Lid of a GPS quadcopter's body. Datum: middle of the seam; y forward, z up.

- Closes the lower shell at z = 0. That shell has 2.5 mm screw holes from below on each 45° arm, at 83, 153 (6.5 to either side) and 189 mm out, and at (±44, -14) and (0, 101).
- Its sockets, 1.7 deep, are 4.1 wide at 83 mm, and 4.45 at 189 mm and at the nose. Its walls are 1.5 mm.
- Screws are 2.2 mm, thread-forming. They end at z = 6.5 at 83 mm, 6.2 at 153 mm, 3.5 at 189 mm and at the nose, 7.5 at (±44, -14), and 24.7 at the GPS.
- Motor cans, 25 mm across, turn at (±123, ±123) and rise through the lid.
- Propellers sweep 98 mm round them: stay below z = 20 there.
- GPS module, drilled on a 30 mm square, hangs at z = 20 round (0, 12) and looks up.
- Two 11 mm lights face aft at (±23, -74), half in each shell.
- Speed controllers, 88 to 146 mm out in the arms, need air.
- Outdoors, dry, sun, -10 to 50 °C.
- 10,000 a year.

The motors only pass through this lid, so it mainly has to close the arms, let air in and hold the GPS. I mould it in ASA, which lasts in sunlight and lets the satellite signal through. Walls are 1.5 mm, the dome 1.9 mm. Above the lips the walls thicken to 2.85 mm at the seam, which may leave sink marks outside.

Everything is shaped to draw straight up or down, so the mould needs no slides. The five cooling slots on each side of an arm are open upward and outward, and the motor openings widen upward from 26.3 mm, which leaves 0.65 mm round the can.

Bosses with 1.7 mm pilots take the screws from below, so none shows on top. At 83 mm out, 3.8 mm spigots fit their sockets with 0.3 mm of play and locate the lid. The outer ones have 0.65 mm, so that shrinkage along the arms does not make them bind. Lips 1.2 mm deep stand inside the lower wall and keep the long edges in line. Four bosses hang from the dome to z = 20 for the GPS. Their pilots are 5 mm deep, which clears the screws by 0.3 mm and leaves 0.9 mm of the dome above the front two, where it slopes steeply. Pilots 5.7 mm deep would leave only about 0.4 mm there, which may mark or fail to fill.

The part in CadQuery (millimetres):

```python
"""Upper shell."""

import math
import cadquery as cq

ROTOR = 123  # each rotor's distance from the middle, along x and along y
REACH = ROTOR * math.sqrt(2)
WALL = 1.5
ARM_TURNS = (45, 135, 225, 315)  # front right, front left, rear left, rear right
POD_R, POD_UP, POD_N = 18.3, 8.3, 3
ARM_ROWS = [  # along the arm, half width, height above the seam, depth below it, fullness
    (28, 16, 14, 24, 2.4), (60, 14.3, 13, 20.5, 2.4), (78, 13.4, 12.4, 17, 2.4), (95, 12.6, 12, 13, 2.4), (115, 11.7, 11.4, 10.4, 2.4),
    (140, 10.6, 10.5, 9, 2.4), (149, 11, 10.1, 8.7, 2.5), (156, 12.8, 9.7, 8.4, 2.6), (163, 15.6, 9.2, 8.1, 2.8), (169, 17.7, 8.7, 7.9, 3)]
RECESS = 0.35
BANDS, BAND_W = (122, 132), 6
COLLAR, ROOT_BEAD = (112, 122), (46.7, 49.5)
VENTS, VENT_START, VENT_PITCH = 5, 90.5, 4.5
BELL_HOLE = 26.3
TAIL = -69
HULL = 35.5
NOSE, NOSE_HALF, NOSE_START = 105, 22.5, 58
HULL_PLAN = [(-HULL, TAIL, 7), (HULL, TAIL, 7), (HULL, NOSE_START, 60), (NOSE_HALF, NOSE, 10), (-NOSE_HALF, NOSE, 10), (-HULL, NOSE_START, 60)]
LID_LEANS = [32, 8, 20, 14, 20, 8]
FLANK = [(31, -42), (62, -42, 1), (45, -4, 70), (43.5, 33, 1), (31, 33)]  # the web between the arms; its ends lie inside them
ROOF_ACROSS = (0, 14, 28, 40, 52, 66)
ROOF_ROWS = [  # y, then the height at each of ROOF_ACROSS
    (-76, 7.5, 7.5, 6.5, 4.5, 2, 0), (-60, 11.5, 11.3, 9.5, 7.5, 4.5, 0), (-40, 18, 17, 13.5, 10.5, 7.5, 2.5), (-20, 24.5, 22.5, 17.5, 12.5, 8.5, 3),
    (0, 28.8, 26, 19.5, 13, 8, 3), (20, 29.8, 25.5, 18, 12, 7.5, 3), (40, 26, 21.5, 14.3, 9.5, 6, 2), (60, 19, 15, 8.5, 5, 3, 0), (78, 11, 8, 3.5, 2.6, 2, 0), (109, 1.8, 0, -1, -1, -1, -1)]
PANEL_HALF, PANEL_RISE, SPINE_RISE = 31, 1.8, 2.8
SPINE_ROWS = [(-76, 7), (-20, 5.5), (-5, 7), (10, 12.5), (28, 14.5), (60, 10), (109, 6)]  # y, half width
ROOF_WALL = 1.9
ROOF_RIBS, ROOF_RIB_START, ROOF_RIB_PITCH, ROOF_RIB_X, ROOF_RIB_SWEEP = 4, -19.5, 9, (13.5, 25), -12
EYE_X, EYE_Y, EYE_R, LENS_D = 23, -74, 8.5, 11
EYE_GROOVE = (1.6, 4)  # behind the bezel's face: takes the lens flange and the light board
HOOD_HALF, HOOD_TOP, HOOD_LEAN = 15.5, 17.5, 26
GRILLE_RIBS, GRILLE_PITCH = 9, 2.7
PILOT = 1.7
SPIGOT = (3.8, 1.7)
ARM_SCREWS = [(83, 0), (153, 6.5), (153, -6.5), (REACH + 15.2, 0)]
FLANK_SCREWS = [(44, -14), (-44, -14)]
NOSE_SCREW = (0, NOSE - 4)
SPIGOTS = ARM_SCREWS[::3]
ARM_PILOTS = (11, 6.8, 6.8, 4)
FLANK_PILOT = 9
NOSE_PILOT = 4.2
LIP_IN, LIP_T, LIP_H, ARM_LIP, NOSE_LIP = WALL + 0.25, 1.1, 1.2, (76, 140), (68, 94)  # the upper shell's lips, which stand inside the lower one's wall
GPS_Y, GPS_Z, GPS_HOLES = 12, 20, 30


def along(rows, x):
    """The row at x, on smooth curves through the rows that never overshoot them."""
    k = min(max(sum(r[0] <= x for r in rows) - 1, 0), len(rows) - 2)
    rate = lambda i, c: (rows[i + 1][c] - rows[i][c]) / (rows[i + 1][0] - rows[i][0])
    def slope(i, c):
        p, q = rate(max(i - 1, 0), c), rate(min(i, len(rows) - 2), c)
        return 2 * p * q / (p + q) if p * q > 0 else 0
    h = rows[k + 1][0] - rows[k][0]
    t = (x - rows[k][0]) / h
    return [(1 + 2 * t) * (1 - t) ** 2 * rows[k][c] + t * (1 - t) ** 2 * h * slope(k, c) + t * t * (3 - 2 * t) * rows[k + 1][c] + t * t * (t - 1) * h * slope(k + 1, c) for c in range(1, len(rows[0]))]


def spline(points):
    return cq.Edge.makeSpline([cq.Vector(p) for p in points], parameters=[float(k) for k in range(len(points))])


def arch(half, high, n, place):
    """Points over half a rounded section, n = 2 an ellipse and 4 nearly square; place turns (across, up) into a point."""
    turns = [math.pi * k / 16 for k in range(17)]
    reach = [(abs(math.cos(t)) ** n + abs(math.sin(t)) ** n) ** (-1 / n) for t in turns]
    return [cq.Vector(place(half * r * math.cos(t), high * r * math.sin(t))) for t, r in zip(turns, reach)]


def lofted(arches):
    """A smooth solid through arches, closed underneath and at both ends."""
    skin = cq.Face.makeSplineApprox(arches, tol=0.02, minDeg=3, maxDeg=3)
    edges = skin.Edges()
    middle = arches[len(arches) // 2]
    left, right = (min(edges, key=lambda e: e.distance(cq.Vertex.makeVertex(*middle[k].toTuple()))) for k in (0, -1))
    ends = [e for e in edges if e is not left and e is not right]
    caps = [cq.Face.makeFromWires(cq.Wire.assembleEdges([e, cq.Edge.makeLine(e.endPoint(), e.startPoint())])) for e in ends]
    # the edges of a skin run round it, so the right one is taken from a strip below it, where it runs the same way as the left
    strip = cq.Face.makeRuledSurface(right.moved(cq.Location((0, 0, -1))), right)
    back = min(strip.Edges(), key=lambda e: (e.Center() - right.Center()).Length)
    under = cq.Face.makeRuledSurface(left, back)
    solid = cq.Solid.makeSolid(cq.Shell.makeShell([skin, under, *caps]))
    return solid if solid.Volume() > 0 else solid.fix()


def outline(corners, z=0):
    """A closed wire through corners (x, y) or (x, y, radius)."""
    edges, ends = [], []
    for before, corner, after in zip([corners[-1], *corners], corners, [*corners[1:], corners[0]]):
        p = cq.Vector(*corner[:2], z)
        a, b = ((cq.Vector(*q[:2], z) - p).normalized() for q in (before, after))
        r, half = corner[2] if len(corner) > 2 else 0, a.getAngle(b) / 2
        ends.append((p + a * (r / math.tan(half)), p + (a + b).normalized() * (r / math.sin(half) - r) if r else None, p + b * (r / math.tan(half))))
    for (start, middle, end), following in zip(ends, [*ends[1:], ends[0]]):
        if middle is not None:
            edges.append(cq.Edge.makeThreePointArc(start, middle, end))
        edges.append(cq.Edge.makeLine(end, following[0]))
    return cq.Wire.assembleEdges(edges)


def inset(corners, by, shrink=0):
    """Corners, which run anticlockwise, with each side moved in by its amount, and radii less by shrink."""
    by, moved = by if isinstance(by, list) else [by] * len(corners), []
    for k, corner in enumerate(corners):
        a, b = ((cq.Vector(*q[:2]) - cq.Vector(*p[:2])).normalized() for p, q in ((corners[k - 1], corner), (corner, corners[(k + 1) % len(corners)])))
        p = cq.Vector(*corner[:2]) + (b * by[k - 1] - a * by[k]) * (1 / a.cross(b).z)
        moved.append((p.x, p.y, *(r - shrink for r in corner[2:])))
    return moved


def drafted(corners, z0, z1, lean, shrink=0):
    """A prism on corners at z0 whose sides lean in toward z1, where its radii are less by shrink; lean is one angle, or one for each side."""
    leans = lean if isinstance(lean, list) else [lean] * len(corners)
    return cq.Solid.makeLoft([outline(corners, z0), outline(inset(corners, [abs(z1 - z0) * math.tan(math.radians(a)) for a in leans], shrink), z1)], True)


def oblong(x0, x1, y0, y1, *radius):
    x0, x1, y0, y1 = *sorted((x0, x1)), *sorted((y0, y1))
    return [(x0, y0, *radius), (x1, y0, *radius), (x1, y1, *radius), (x0, y1, *radius)]


def flipped(corners, sx=1, sy=1):
    return [(sx * c[0], sy * c[1], *c[2:]) for c in corners][::sx * sy]


def pin(at, d, z0, z1, lean=0.5):
    """A boss or core pin, d across at z0, that narrows toward z1."""
    high = abs(z1 - z0)
    return cq.Solid.makeCone(d / 2, d / 2 - high * math.tan(math.radians(lean)), high, cq.Vector(*at, z0), cq.Vector(0, 0, z1 - z0))


def above_seam(shape):
    return shape.intersect(cq.Solid.makeBox(500, 500, 80, cq.Vector(-250, -250, 0)))


def bodies(shapes):
    """A Workplane that holds the solids of all the shapes."""
    return cq.Workplane().newObject([s for shape in shapes for s in shape.Solids()])


def around(shapes, turns=ARM_TURNS):
    """Copies of shapes, which lie along +x, on each of the arms."""
    return [s.rotate(cq.Vector(0, 0, 0), cq.Vector(0, 0, 1), turn) for turn in turns for s in shapes]


def swung(p, turn):
    """The point p turned about z."""
    c, s = math.cos(math.radians(turn)), math.sin(math.radians(turn))
    return cq.Vector(p.x * c - p.y * s, p.x * s + p.y * c, 0)


def on_arms(points):
    return [swung(cq.Vector(*p), turn).toTuple()[:2] for turn in ARM_TURNS for p in points]


def upright(wire, x, y):
    """A wire stood up in the xz plane, with its origin at x, y."""
    return wire.moved(cq.Location(cq.Plane((x, y, 0), (1, 0, 0), (0, -1, 0))))


def arm_body(wider=0, higher=None):
    """One arm with its pod along +x, above the seam, grown by wider and higher."""
    higher, root = wider if higher is None else higher, 2  # the sections start root beyond the seam, which gives them draft
    radius, high = POD_R + wider, POD_UP + higher + root
    rows = [(s, half, up + higher + root, n) for s, half, up, _, n in ARM_ROWS] + [(REACH, POD_R, high, POD_N), (REACH + 1, POD_R, high, POD_N)]
    sections = []
    for k in range(31):
        s = REACH - (REACH - rows[0][0]) * (1 - k / 30) * (1 - 0.35 * k / 30)
        half, tall, n = along(rows, s)
        sections.append((s, half + wider * math.hypot(1, along(rows, s + 0.5)[0] - along(rows, s - 0.5)[0]), tall, n))
    for angle in range(10, 81, 10):
        out = math.sin(math.radians(angle))
        sections.append((REACH + radius * out, radius * math.cos(math.radians(angle)), high * (1 - out ** POD_N) ** (1 / POD_N), POD_N - out ** 2 * 0.3))
    body = lofted([arch(half, tall, n, lambda w, z: (s, w, z - root)) for s, half, tall, n in sections])
    return above_seam(body).Solids()[0]


def sunk(masks, depth=RECESS):
    """What a shallow recess takes off an arm inside the masks."""
    core = arm_body(-depth)
    return bodies([mask.cut(core) for mask in masks])


def upper_arm():
    panel = [(83, 20), (83.5, 9.5, 2), (87.5, 5.6, 3), (111, 5, 1.5), (111.5, 20)]
    plate = arm_body(0.7).intersect(drafted([(29, -13), (58, -12.6), (100, 0, 1.2), (58, 12.6), (29, 13)], 3, 20, 2))  # pointed plate at the root
    collar = arm_body(0.35, 1.4).intersect(drafted(oblong(COLLAR[0], COLLAR[1] + 0.6, -20, 20), -1, 16, [0, 9, 0, 9]))
    bands = [drafted(oblong(s, s + BAND_W, -20, 20), -1, 16, -1) for s in BANDS]
    panels = [drafted(flipped(panel, 1, sy), 1, 16, -1) for sy in (1, -1)]  # vent panels
    dimples = [pin((151, w), 4, 2, 16, -2) for w in (-4, 4)]  # dimples beside the neck screws
    return (
        cq.Workplane(obj=arm_body())
        .union(bodies([plate]))
        .union(bodies([collar]))
        .cut(sunk(bands + panels + dimples))
        .val()
    )


def roof_height(x, y):
    step = lambda inside, blend: (1 + math.tanh(inside / blend)) / 2
    heights = along(ROOF_ROWS, y)
    across = [(-ROOF_ACROSS[1], heights[1]), *zip(ROOF_ACROSS, heights)]
    return along(across, abs(x))[0] + PANEL_RISE * step(PANEL_HALF - abs(x), 1.3) + SPINE_RISE * step(along(SPINE_ROWS, y)[0] - abs(x), 1.9)


def roof(lift=0):
    """All that lies under the dome, with its raised panels and spine."""
    sections = []
    for y in range(ROOF_ROWS[0][0], ROOF_ROWS[-1][0] + 1, 5):
        top = [(x, y, roof_height(x, y)) for x in range(-ROOF_ACROSS[-1], ROOF_ACROSS[-1] + 1, 2)]
        rim = [cq.Vector(p) for p in (top[-1], (ROOF_ACROSS[-1], y, -10), (-ROOF_ACROSS[-1], y, -10), top[0])]
        sections.append(cq.Wire.assembleEdges([spline(top), *(cq.Edge.makeLine(p, q) for p, q in zip(rim, rim[1:]))]))
    return cq.Solid.makeLoft(sections).moved(cq.Location((0, 0, lift)))


def eye_turned(sx, profile):
    """The upper half of a solid of revolution about a status light's axis, from (radius, distance forward from its face) or (radius, distance, corner radius)."""
    start, end = cq.Vector(0, 0, 0), cq.Vector(0, 1, 0)
    solid = cq.Solid.revolve(outline(profile), [], 360, start, end)
    return above_seam(solid.rotate(start, end, 90).translate(cq.Vector(sx * EYE_X, EYE_Y, 0)))


def bezel(sx):
    return eye_turned(sx, [(0, 0), (LENS_D / 2 + 0.9, 0), (EYE_R - 0.5, 1.2, 1.5), (EYE_R + 0.2, 4, 3), (EYE_R + 0.5, 15), (0, 15)])


def eye_room(sx):
    bore, (front, back) = LENS_D / 2 + 0.1, EYE_GROOVE
    return eye_turned(sx, [(0, -1.4), (bore, -1), (bore, front - 0.05), (6.7, front), (6.7, back), (bore, back + 0.05), (bore, back + 1.4), (7, back + 1.6), (7.4, 16.5), (0, 16.5)])


def brow(sx, wall):
    """The pointed ridge above a status light."""
    rows = [(-72.4 + 1.8 * wall, 6.2, 3, 8.5), (-64.5 + wall, 7.6, 6.5, 15.4), (-39 - 6 * wall, 7, 10, 17.6 - wall / 5)]  # y, half width and height of the eaves, height of the ridge
    side = lambda half, eaves: [(half + 0.8 - wall, 0), (half - wall, eaves - 0.6 * wall, 5 - 2 * wall)]
    gable = lambda y, half, eaves, ridge: upright(outline([*side(half, eaves), (0, ridge - 1.5 * wall, 2.4 - wall), *flipped(side(half, eaves), -1, 1)]), sx * EYE_X, y)
    return cq.Solid.makeLoft([gable(*r) for r in rows], True)


def hood(wall):
    side = [(HOOD_HALF - wall, 0), (HOOD_HALF - 1.5 - wall, HOOD_TOP - wall, 7 - wall)]
    tunnel = cq.Solid.extrudeLinear(upright(outline(side + flipped(side, -1, 1)), 0, -30), [], cq.Vector(0, TAIL, 0))
    slopes = drafted(inset(oblong(-20, 20, TAIL - 0.3, -38), [1.12 * wall, 0, 1.3 * wall, 0]), 0, HOOD_TOP + 0.5 - wall, [HOOD_LEAN, 0, 40, 0])
    body = tunnel.intersect(slopes).Solids()[0]
    if wall:
        return body
    return cq.Workplane(obj=body).faces("<Y").edges().filter(lambda e: e.Center().z > 1).fillet(2).val()


def grille():
    """Raised ribs on the hood's sloping face."""
    slope = cq.Location(cq.Plane((0, TAIL - 0.3, 0), (1, 0, 0), (0, -math.cos(math.radians(HOOD_LEAN)), math.sin(math.radians(HOOD_LEAN)))))
    places = [(k - (GRILLE_RIBS - 1) / 2) * GRILLE_PITCH for k in range(GRILLE_RIBS)]
    return [drafted(oblong(x - 1, x + 1, 1.8, 16.5 - (x / 7.5) ** 2), -0.2, 0.7, [65 - HOOD_LEAN + 28, 25, 25, 25]).moved(slope) for x in places]


def flanks(wall, z, lean):
    side = wall / math.cos(math.radians(lean))
    right = drafted(inset(FLANK, [wall, side, side, wall, -wall]), 0, z, [2, lean, lean, 2, -30])
    return right, right.mirror("YZ")


def fuselage_top(wall):
    hull = drafted(inset(HULL_PLAN, [1.15 * wall, *[wall] * 5], wall), 0, 40, LID_LEANS)
    plan = hull.fuse(*flanks(wall, 30, 11))
    return plan.intersect(roof(-ROOF_WALL if wall else 0)).clean()


def roof_ribs():
    ends = [((ROOF_RIB_X[0], ROOF_RIB_START + ROOF_RIB_PITCH * k), (ROOF_RIB_X[1], ROOF_RIB_START + ROOF_RIB_PITCH * k + ROOF_RIB_SWEEP)) for k in range(ROOF_RIBS)]
    sizes = (0.45, 0.9, 1, 1, 1, 1, 1, 0.9, 0.45)
    ribs = []
    for a, b in ends:
        a, b = cq.Vector(*a), cq.Vector(*b)
        spots = [a + (b - a) * (k / 8) for k in range(9)]
        side = cq.Vector(0, 0, 1).cross(b - a).normalized()

        def section(p, size):
            def place(w, z):
                q = p + side * w
                return q.x, q.y, roof_height(q.x, q.y) - 0.7 + z
            return arch(1.9 * size, 0.7 + 1.1 * size, 2, place)

        ribs.append(lofted([section(p, size) for p, size in zip(spots, sizes)]))
    return ribs + [rib.mirror("YZ") for rib in ribs]


def upper_openings():
    """Vent slots and the holes round the motors, as the steel that forms them."""
    slot = lambda s, half, z: outline([(s - half / 2.6, 7.9 - z / 18), (s + half / 2.6, 7.9 - z / 18), (s + half, 9.2), (s + half, 16), (s - half, 16), (s - half, 9.2)], z)
    vents = [cq.Solid.makeLoft([slot(VENT_START + VENT_PITCH * k, half, z) for half, z in ((0.55, 3), (1, 4.8), (1.55, 15))], True) for k in range(VENTS)]
    return bodies(around([*vents, *(v.mirror("XZ") for v in vents), pin((REACH, 0), BELL_HOLE, 3.5, 14, -3)]))


def upper_outside():
    bead = arm_body(1.5).intersect(drafted(oblong(*ROOT_BEAD, -10, 10, 0.8), 6, 18, 2))
    return (
        cq.Workplane(obj=fuselage_top(0))
        .union(bodies(roof_ribs()))
        .union(bodies(around([upper_arm()])))
        .union(bodies(around([bead], ARM_TURNS[:2])))  # across the roots of the front arms
        .union(bodies([hood(0)]))
        .union(bodies(grille()))
        .union(bodies([bezel(sx) for sx in (1, -1)]))
        .union(bodies([brow(sx, 0) for sx in (1, -1)]))
        .cut(upper_openings())
    )


def gps_holes():
    return [(x, GPS_Y + y) for x in (-GPS_HOLES / 2, GPS_HOLES / 2) for y in (-GPS_HOLES / 2, GPS_HOLES / 2)]


def lip_lines():
    """Where the lips run: a place on the seam's outer edge, with x along it and y inward, and the length."""
    arm = [cq.Vector(s, -along(ARM_ROWS, s)[0], 0) for s in ARM_LIP]
    nose = [cq.Vector(HULL - (HULL - NOSE_HALF) * (y - NOSE_START) / (NOSE - NOSE_START), y, 0) for y in NOSE_LIP]
    edges = [[swung(p, turn) for p in ends] for turn in ARM_TURNS for ends in (arm, [cq.Vector(p.x, -p.y, 0) for p in arm[::-1]])]
    edges += [nose, [cq.Vector(-p.x, p.y, 0) for p in nose[::-1]]]
    return [(cq.Location(cq.Plane(a, b - a, cq.Vector(0, 0, 1))), (b - a).Length) for a, b in edges]


def upper_room():
    """The hollow of the upper shell, less its bosses and ribs."""
    root, *neck, tip = ARM_SCREWS
    arm = (
        cq.Workplane(obj=arm_body(-WALL))
        .cut(bodies([pin(at, 5, 0, 14, -1) for at in (root, tip)] + [pin(at, 5.2, 0, 14, -1) for at in neck]))
        .cut(bodies([drafted(oblong(s - 0.45, s + 0.45, -16, 16), z, 15, -0.5) for s, z in ((root[0], 7), (117, 7.5), (142, 7))]))  # cross ribs
        .union(bodies([pin(at, PILOT, 0, depth) for at, depth in zip(ARM_SCREWS, ARM_PILOTS)]))
        .union(bodies([pin((REACH, 0), BELL_HOLE + 0.2, 0, 3.6)]))  # keeps the tip's boss off the turning can
    )
    lips = [drafted(oblong(0, length, -1, LIP_IN + LIP_T), 0, 12, [0, -1, -3, -1]).moved(place) for place, length in lip_lines()]
    bosses = [pin(at, 5, 0, 12, -1) for at in FLANK_SCREWS] + [pin(NOSE_SCREW, 5.4, 0, 12, -1)] + [pin(at, 4.6, GPS_Z, 36, -1) for at in gps_holes()]
    pilots = [pin(at, PILOT, 0, FLANK_PILOT) for at in FLANK_SCREWS] + [pin(NOSE_SCREW, PILOT, 0, NOSE_PILOT)] + [pin(at, PILOT, GPS_Z, GPS_Z + 5) for at in gps_holes()]  # deeper ones would thin the dome over the front GPS bosses
    return (
        cq.Workplane(obj=fuselage_top(WALL))
        .union(bodies(around([arm.val()])))
        .union(bodies([hood(WALL)]))
        .union(bodies([eye_room(sx) for sx in (1, -1)]))
        .union(bodies([brow(sx, WALL) for sx in (1, -1)]))
        .cut(bodies(lips))  # carry the lips
        .cut(bodies(bosses))
        .union(bodies(pilots))
        .cut(upper_openings())
    )


def shell_spigots():
    """Spigots and lips set the upper shell on the lower one."""
    spigots = [pin(at, SPIGOT[0], 0, -SPIGOT[1], 2).cut(pin(at, PILOT + 0.06, 0, -2, -1)) for at in [*on_arms(SPIGOTS), NOSE_SCREW]]
    lips = [drafted(oblong(0, length, LIP_IN, LIP_IN + LIP_T), 0, -LIP_H, [8, 10, 1, 10]).moved(place) for place, length in lip_lines()]
    return bodies(spigots + lips)


result = upper_outside().cut(bodies(upper_room().vals())).union(shell_spigots())
```
